Every gearmotor must show its ratings, serial number and wiring where a fitter can read them from one side without turning his head round the motor. The place for them is the motor body: a painted steel cylinder, 86 mm in diameter and 155 mm long. Take its axis as datum and let the text sit in the middle of the plate. The surface may reach about 85 °C, gathers cardboard dust and is wiped with oily rags. Nothing may be drilled, because magnets are glued to the inside of the wall. We fit 10,000 a year by hand.

With no drilling allowed and a round surface underneath, a glued film suits better than a metal plate. I use polyester film 0.2 mm thick. It bends easily to a 43 mm radius and withstands heat and oil.

The plate covers 90° of the cylinder. That is 67.5 mm of arc, and its ends tilt only 45° away from a reader who faces the middle, so all the text is visible from one place. Along the axis it is 35 mm wide.

The corners are rounded to 2 mm, because a sharp corner of a film is the first place to lift when it is wiped.

The blank is a plain flat rectangle, cut with a steel-rule die, which is a cheap tool.

The model, in OpenSCAD:

```openscad
// Nameplate. z runs along the tube; the label is centred on +y.

$fn = 360;

TUBE_D = 86;
LABEL_W = 35;
LABEL_ANGLE = 90;
LABEL_T = 0.2;
LABEL_R = 2;
eps = 0.01;

// A sector of a tube wall, centred on +y and on z = 0.
module sector(od, bore, length, angle) {
    rotate([0, 0, 90 - angle / 2])
        rotate_extrude(angle = angle)
            translate([bore / 2, -length / 2])
                square([(od - bore) / 2, length]);
}

// Rounds the top corner at the sector's +x end, square to the wall.
module corner_cutter(r) {
    rotate([0, 0, 90 - LABEL_ANGLE / 2])
        translate([TUBE_D / 2 - 1, 0, LABEL_W / 2])
            rotate([90, 0, 90])
                linear_extrude(LABEL_T + 2)
                    difference() {
                        translate([-eps, -r])
                            square(r + eps);
                        translate([r, -r])
                            circle(r);
                    }
}

difference() {
    sector(TUBE_D + 2 * LABEL_T, TUBE_D, LABEL_W, LABEL_ANGLE);
    for (mx = [0, 1], mz = [0, 1])
        mirror([mx, 0, 0])
            mirror([0, 0, mz])
                corner_cutter(LABEL_R);
}
```
